A cable loop feeds the moving forks of a stacker. Its fixed end, and the switch that ends the lift, need a support high on the mast.

The support is carried by a vertical steel duct, 40 mm square with a 2 mm wall. Take the duct's front face and its inner side face as datum, and heights from the floor.

- Loop's end bracket: two M4 threads, 16 apart, centred 71 ahead and 1,475 high. It stands on the inner side face's plane and points back outward, over the duct's width.
- Limit switch: 20 thick, on the opposite side of the support. Two M4 screws pass through it, 81 and 93 ahead, 1,439 high.
- A flag on the forks passes 117 ahead.

The loop weighs under 20 N but moves at every lift. 120 a year.

The two devices sit back to back, so one upright strip between them can carry both. I cut it from 4 mm S235, 80 high, from 1,425 to 1,505. That covers both rows of screws. It lies along the duct's inner side and is welded there over 34 mm, which leaves 6 at the duct's rear edge for the bead.

The switch screws into two tapped M4 holes; 4 mm is over five threads, enough for a light switch. The loop's bracket has its own threads, so its holes are 4.5 clearance and its screws come from the switch's side.

At the front the strip turns through 90 degrees, with a 4 mm inner radius, and runs 44 back across the duct's width. Its outer face is 113 ahead, 4 behind the flag's rear edge. Laser, one bend and a weld need no tooling.

CAD program (FreeCAD, mm):

```python
"""Cable hanger. Holds the fixed end of the carriage's cable loop, and the lift's limit switch.

x = 0 is the duct's front face, y = 0 its inner side face, and z = 0 the strip's lower edge, 1,425 above the floor.
LOOP_AT and LIMIT_AT are places on the truck: their x starts 107 ahead of the duct's front face, and their heights are from the floor.
"""

import math

import FreeCAD as App
import Part
from FreeCAD import Vector

SIDES = (1, -1)
UPRIGHT_D = 95
BULKHEAD_T = 12
BULKHEAD_X = -UPRIGHT_D - BULKHEAD_T
DUCT_W = 40
HANGER_Z, HANGER_H, HANGER_T = 1425, 80, 4
LOOP_AT = (-36, -268, 1475)
LOOP_CLAMP_PITCH = 16
LIMIT_AT = (-15, 1412)
LIMIT_SCREWS = [(-11, 27), (1, 27)]
CLEARANCE = {3: 3.4, 4: 4.5, 5: 5.5, 6: 6.6, 8: 9, 10: 11, 12: 13.5}
UP = Vector(0, 0, 1)
LEFT = Vector(0, 1, 0)


def drill(shape, places, d, depth):
    return shape.cut([Part.makeCylinder(d / 2, depth, place, -LEFT) for place in places])


def bent_strip(start, corner, end, thickness, radius):
    """The edge of a sheet bent from +x to -y, from the corners of its middle line; radius is the inner one."""
    (x0, _), (x1, y1), (_, y2) = start, corner, end
    h = thickness / 2
    outer = radius + thickness
    cx, cy = x1 - radius - h, y1 - radius - h
    k = math.sqrt(0.5)
    edges = [
        Part.LineSegment(Vector(x0, y1 + h, 0), Vector(cx, y1 + h, 0)),
        Part.Arc(Vector(cx, y1 + h, 0), Vector(cx + outer * k, cy + outer * k, 0), Vector(x1 + h, cy, 0)),
        Part.LineSegment(Vector(x1 + h, cy, 0), Vector(x1 + h, y2, 0)),
        Part.LineSegment(Vector(x1 + h, y2, 0), Vector(x1 - h, y2, 0)),
        Part.LineSegment(Vector(x1 - h, y2, 0), Vector(x1 - h, cy, 0)),
        Part.Arc(Vector(x1 - h, cy, 0), Vector(cx + radius * k, cy + radius * k, 0), Vector(cx, y1 - h, 0)),
        Part.LineSegment(Vector(cx, y1 - h, 0), Vector(x0, y1 - h, 0)),
        Part.LineSegment(Vector(x0, y1 - h, 0), Vector(x0, y1 + h, 0)),
    ]
    return Part.Face(Part.Wire([e.toShape() for e in edges]))


t, reach = HANGER_T, -BULKHEAD_X + 4
part = bent_strip((-DUCT_W + 6, t / 2), (reach, t / 2), (reach, -DUCT_W - 4), t, t).extrude(UP * HANGER_H)
part = drill(part, [Vector(LIMIT_AT[0] - BULKHEAD_X + u, t, LIMIT_AT[1] + v - HANGER_Z) for u, v in LIMIT_SCREWS], 4, t)
part = drill(part, [Vector(LOOP_AT[0] - BULKHEAD_X + s * LOOP_CLAMP_PITCH / 2, t, LOOP_AT[2] - HANGER_Z) for s in SIDES], CLEARANCE[4], t)

result = part
Part.show(result)
```
